This standing axle carries a motor wheel in a fork. We need 5,000 a year. Stations are from the wheel's middle plane, plus toward the cable.

- Fork: legs 5 thick, inner faces at -51 and +49, slots 10.1. M12 x 1.25 nuts, 12 high, at 30 N m. A 3 mm tab washer goes inside the far leg and outside the near one; a 2.5 mm washer goes inside the near leg.
- Wheel bearings: bore 17 from 36 to 46; bore 15 from -46.5 to -37.5.
- Rotor bearings: bore 15, from -1 to 14, with a spring washer to 15. They need a stop at -1.
- Stator hub: bore 17.94, pressed on a knurl, from 16.5 to a stop at 24.5.
- Gear carrier: bore 15, from -37 to a stop at -23, with a 6 mm cross pin at -31.5.

A 6 mm cable enters at the near tip; its cores come out between 24.5 and 36. Loads: 1,500 N at the middle, 37 N m from the carrier, 6.7 N m the other way from the stator hub.

The nuts set the material. At 30 N m one pulls about 12.5 kN, and the thread round a 7 mm cable bore has about 47 mm² left: 270 MPa. Mild steel would yield, so I take 42CrMo4, turned, hardened and ground on its journals.

The diameters step down from a 21 mm collar, so each piece goes on from its own end. The collar stops the stator hub at 24.5 and the cover bearing at 36. The hub's 18 mm seat is knurled, to keep the hub from turning; the program draws it plain. Two grooves, 14.4 across, take circlips as the stops at -1 and -23. Both ends have flats 10 apart for the slots, and shoulders at 46.5 and -48 for the washers.

The cores leave through a 6.8 mm hole, slanted at 60° to the axis, which comes out within the collar. Its drill starts on an 8 mm spot face square to it, so it doesn't wander.

Bending is worst at the cross hole: 8.4 N m on 106 mm³ gives 80 MPa.

CAD program (FreeCAD, mm):

```python
"""Axle."""

import math
import FreeCAD as App
import Part
from FreeCAD import Vector

LEAD_IN = 0.5
EDGE = 0.3
BOSS_Z = 48
LIP = 2
COVER_BEARING = (17, 35, 10, 22.8)  # 6003
FAR_BEARING = (15, 32, 9, 20.4)  # 6002
ROTOR_BEARING = (15, 24, 5, 17.9)  # 6802
JOURNAL_PLAY = 0.005  # a side: the standing inner rings slide on, g6
COVER_BEARING_Z = BOSS_Z - LIP - COVER_BEARING[2]
ROTOR_BEARING_Z = -1
SPACER_L = 5
ROTOR_BEARINGS_END_Z = ROTOR_BEARING_Z + 2 * ROTOR_BEARING[2] + SPACER_L
AXLE_CLIP = (14.4, 1.3, 1.2, 1.75, 3)  # circlip SW 15, without lugs: groove diameter, groove width, thickness, radial width, gap
WAVE_H = 1
AXLE_D = 12
FLATS = 10
TIP_Z, TIP_R, TIP_TAPER = 80, 4.8, 4
SHOULDER_Z = 46.5
FLAT_Z = 47.5
COLLAR_R = 10.5
COLLAR_Z = 24.5
KNURL_R = 9
KNURL_Z = ROTOR_BEARINGS_END_Z + WAVE_H
FORK_W, FAR_TIP_Z = 100, -75
CABLE_BORE_D, CABLE_BORE_POINT = 7, 140
CENTRE_DEPTH, CENTRE_ANGLE = 3, 60  # the centre hole in the far end
CABLE_EXIT_D, CABLE_EXIT_Z, CABLE_EXIT_ANGLE = 6.8, 36, 60  # the slanted hole meets the bore here
SPOT_FACE_D, SPOT_FACE_AT = 8, 9.5  # its drill starts on a spot face, that far along it from the bore's axis
WASHER_T = 3
SPACER_WASHER = (13, 24, 2.5)  # ISO 7089; it keeps the fork 1 clear of the turning cover
FAR_SHOULDER_Z = SHOULDER_Z + SPACER_WASHER[2] - FORK_W + WASHER_T
CARRIER_Z = -23
CROSS_PIN_D = 6
CROSS_PIN_Z = -31.5
ROTOR_CLIP_Z = ROTOR_BEARING_Z - AXLE_CLIP[2]


def lean(height, degrees):
    """How far a drafted wall of that height leans."""
    return height * math.tan(math.radians(degrees))


def broken(corners):
    """An outline with its corners broken. A corner is (r, z), (r, z, "C", chamfer) or (r, z, "R", radius).
    Gives (point, via) pairs; via is the middle of the arc that ends at the point, or None."""
    points = [Vector(corner[0], 0, corner[1]) for corner in corners]
    path = []
    for k, (r, z, *cut) in enumerate(corners):
        at = points[k]
        if not cut or k in (0, len(corners) - 1):
            path.append((at, None))
            continue
        back, on = ((points[k + way] - at).normalize() for way in (-1, 1))
        half = back.getAngle(on) / 2
        kind, size = cut
        leg = size if kind == "C" else size / math.tan(half)
        via = at + (back + on).normalize() * (size / math.sin(half) - size) if kind == "R" else None
        path += [(at + back * leg, None), (at + on * leg, via)]
    return path


def half_section(corners):
    """The face from which a round piece is revolved about z."""
    path = broken(corners)
    edges = []
    for (start, _), (end, via) in zip(path, path[1:] + path[:1]):
        if via is not None:
            edges.append(Part.Arc(start, via, end).toShape())
        else:
            edges.append(Part.LineSegment(start, end).toShape())
    return Part.Face(Part.Wire(edges))


AXLE_R = AXLE_D / 2
JOURNAL_R, COVER_JOURNAL_R = FAR_BEARING[0] / 2 - JOURNAL_PLAY, COVER_BEARING[0] / 2 - JOURNAL_PLAY
CLIP_GROOVES_Z = (ROTOR_CLIP_Z, CARRIER_Z + AXLE_CLIP[2] - AXLE_CLIP[1])  # their far flanks; each clip lies on the flank that carries it
CABLE_BORE_Z = CABLE_EXIT_Z - 2
AXLE_BORE = [(0, CABLE_BORE_Z - lean(CABLE_BORE_D / 2, 90 - CABLE_BORE_POINT / 2)), (CABLE_BORE_D / 2, CABLE_BORE_Z), (CABLE_BORE_D / 2, TIP_Z, "C", LEAD_IN)]
CABLE_EXIT = Vector(0, 0, CABLE_EXIT_Z)
CABLE_EXIT_DIR = Vector(math.sin(math.radians(CABLE_EXIT_ANGLE)), 0, -math.cos(math.radians(CABLE_EXIT_ANGLE)))
AXLE_CENTRE = [(lean(CENTRE_DEPTH, CENTRE_ANGLE / 2), FAR_TIP_Z), (0, FAR_TIP_Z + CENTRE_DEPTH)]
AXLE_NEAR = [
    (TIP_R, TIP_Z), (AXLE_R, TIP_Z - TIP_TAPER), (AXLE_R, SHOULDER_Z, "R", 0.5), (COVER_JOURNAL_R, SHOULDER_Z, "C", LEAD_IN),
    (COVER_JOURNAL_R, COVER_BEARING_Z), (COLLAR_R, COVER_BEARING_Z, "C", EDGE)]
AXLE_FAR = [
    (COLLAR_R, COLLAR_Z, "C", EDGE), (KNURL_R, COLLAR_Z), (KNURL_R, KNURL_Z, "C", LEAD_IN), (JOURNAL_R, KNURL_Z),
    (JOURNAL_R, FAR_SHOULDER_Z, "C", EDGE), (AXLE_R, FAR_SHOULDER_Z), (AXLE_R, FAR_TIP_Z, "C", 1)]

axle = half_section(AXLE_BORE + AXLE_NEAR + AXLE_FAR + AXLE_CENTRE).revolve(Vector(0, 0, 0), Vector(0, 0, 1), 360)
for z in CLIP_GROOVES_Z:
    groove = Part.makeCylinder(JOURNAL_R + 1, AXLE_CLIP[1], Vector(0, 0, z))
    groove = groove.cut(Part.makeCylinder(AXLE_CLIP[0] / 2, AXLE_CLIP[1], Vector(0, 0, z)))
    axle = axle.cut(groove)
# the cores leave the bore here
axle = axle.cut(Part.makeCylinder(CABLE_EXIT_D / 2, SPOT_FACE_AT, CABLE_EXIT, CABLE_EXIT_DIR))
axle = axle.cut(Part.makeCylinder(SPOT_FACE_D / 2, COLLAR_R, CABLE_EXIT + CABLE_EXIT_DIR * SPOT_FACE_AT, CABLE_EXIT_DIR))
for low, high in ((FLAT_Z, TIP_Z), (FAR_TIP_Z, FAR_SHOULDER_Z)):
    for x in (FLATS / 2, -FLATS / 2 - AXLE_R):
        axle = axle.cut(Part.makeBox(AXLE_R, AXLE_D, high - low, Vector(x, -AXLE_D / 2, low)))
axle = axle.cut(Part.makeCylinder(CROSS_PIN_D / 2, 2 * COLLAR_R, Vector(-COLLAR_R, 0, CROSS_PIN_Z), Vector(1, 0, 0)))

result = axle.removeSplitter()
Part.show(result)
```
